Four female contacts go into each trailer socket, so we need 400,000 a year. Each carries 10 A at 12 V from a cable core of up to 2.5 mm² to a 5 mm round pin on the plug. Some pins measure 4.9 mm. The pin goes in 8.5 mm.

Datum is the floor of the contact's pocket in the plastic block. The pocket is 8 mm wide there and 13.5 mm deep, open to the front. Behind the floor a 6.2 mm hole runs 4 mm through the block, and the contact is pressed in from the front. Behind the block there is free room for the wire end. The fitter clamps the core from the side with an M2.5 × 5 screw.

Allow 20 N along the contact in either direction, and damp, salty air.

One piece from wire to plug avoids a joint in the path, so I turn it from C360 brass bar.

The front is bored 12 mm deep and slit once across, 0.8 mm wide and 11.7 mm long, into two jaws. Just behind a bell mouth the bore narrows to a 4.85 mm waist, which grips even a 4.9 mm pin; behind it the bore widens, so only the waist rubs. I estimate 18 N of drag on a 5 mm pin, to be tested, with the jaws near yield at the mouth. They keep 4.8 mm² at the thinnest, or 2.1 A/mm².

A 7 mm collar sits on the pocket's floor and takes the push. Behind it, a knurl with 6.5 mm crests bites into the 6.2 mm hole against the pull, with a chamfer to lead it in.

The 6 mm tail has a 2.6 mm wire bore. The cross thread runs on into the far wall, so the screw can shut the bore on a thin core.

CAD program (CadQuery, mm):

```python
"""Sleeve."""

from math import radians, tan
import cadquery as cq

CHAMFER = 0.2
FLANGE_Z = 18
FLOOR_Z = 22
CONTACT_L, MATING_D = 13, 5  # pins and sleeves for the ISO 1724 plug, taken as a nominal 5 mm
SLEEVE_D, SLEEVE_BORE, SLEEVE_DRILL, SLEEVE_DEPTH, JAW_L, JAW_GAP = 5.8, 5.15, 4.7, 12, 11.7, 0.8  # thin, deeply slit jaws
MOUTH_D, MOUTH_BORE, MOUTH_L = 6, 5.35, 0.6
GRIP_D, GRIP_BORE, GRIP_L = 5.5, MATING_D - 0.15, 0.3  # the jaws close in behind the mouth and grip the plug's pin; turned so, not pinched
SHOULDER_D = 7
SHOULDER_H = 0.8
KNURL_D, KNURL_LEAD = 6.3, 0.6  # a diamond knurl, whose crests rise to 6.5 and bite into the insert, is drawn plain
TAIL_D = 6
TAIL_L = 9
CORE_D, CORE_DEPTH = 2.6, 7  # bore for 2.5 mm2
SCREW_D = 2.5
TAP_DRILL = 2.05
SCREW_UP = 2.3
DRILL_POINT = 140
TAP_X, TAP_DRILL_X = -1.5, -2.2  # tapped across the wire bore, so that the screw shuts it
KNURL_L = FLOOR_Z - FLANGE_Z


def turned(*outline):
    """A solid of revolution about z, from its outline of (radius, height)."""
    return cq.Workplane("XZ").polyline(outline).close().revolve(360, (0, 0, 0), (0, 1, 0))


def point(diameter):
    """Depth of a drill's cone."""
    return diameter / 2 / tan(radians(DRILL_POINT / 2))


def tail_outline(length):
    """Terminal, knurl and collar of a contact."""
    r = TAIL_D / 2
    return [(0, -length), (r - CHAMFER, -length), (r, CHAMFER - length), (r, -KNURL_L), (KNURL_D / 2, KNURL_LEAD - KNURL_L), (KNURL_D / 2, 0),
            (SHOULDER_D / 2, 0), (SHOULDER_D / 2, SHOULDER_H)]


def terminal_holes(length):
    """The wire bore in a tail, and the blind thread of its screw across it."""
    bore = turned((0, 0), (CORE_D / 2, 0), (CORE_D / 2, CORE_DEPTH), (0, CORE_DEPTH + point(CORE_D)))
    thread = turned((0, TAP_DRILL_X - point(TAP_DRILL)), (TAP_DRILL / 2, TAP_DRILL_X), (TAP_DRILL / 2, TAP_X), (SCREW_D / 2, TAP_X), (SCREW_D / 2, TAIL_D), (0, TAIL_D))
    return (
        bore.translate((0, 0, -length))
        .union(thread.rotate((0, 0, 0), (0, 1, 0), 90).translate((0, 0, SCREW_UP - length)))
    )


floor, lead, grip = CONTACT_L - SLEEVE_DEPTH, CONTACT_L - MOUTH_L, CONTACT_L - MOUTH_L - GRIP_L
sleeve = (
    turned(*tail_outline(TAIL_L), (SLEEVE_D / 2, SHOULDER_H), (GRIP_D / 2, grip), (MOUTH_D / 2, CONTACT_L), (MOUTH_BORE / 2, CONTACT_L),
           (GRIP_BORE / 2, lead), (GRIP_BORE / 2, grip), (SLEEVE_BORE / 2, floor), (SLEEVE_DRILL / 2, floor), (0, floor - point(SLEEVE_DRILL)))
    .cut(cq.Workplane("XY", origin=(0, 0, CONTACT_L)).box(JAW_GAP, SHOULDER_D, 2 * JAW_L))
    .cut(terminal_holes(TAIL_L))
)

result = sleeve
```
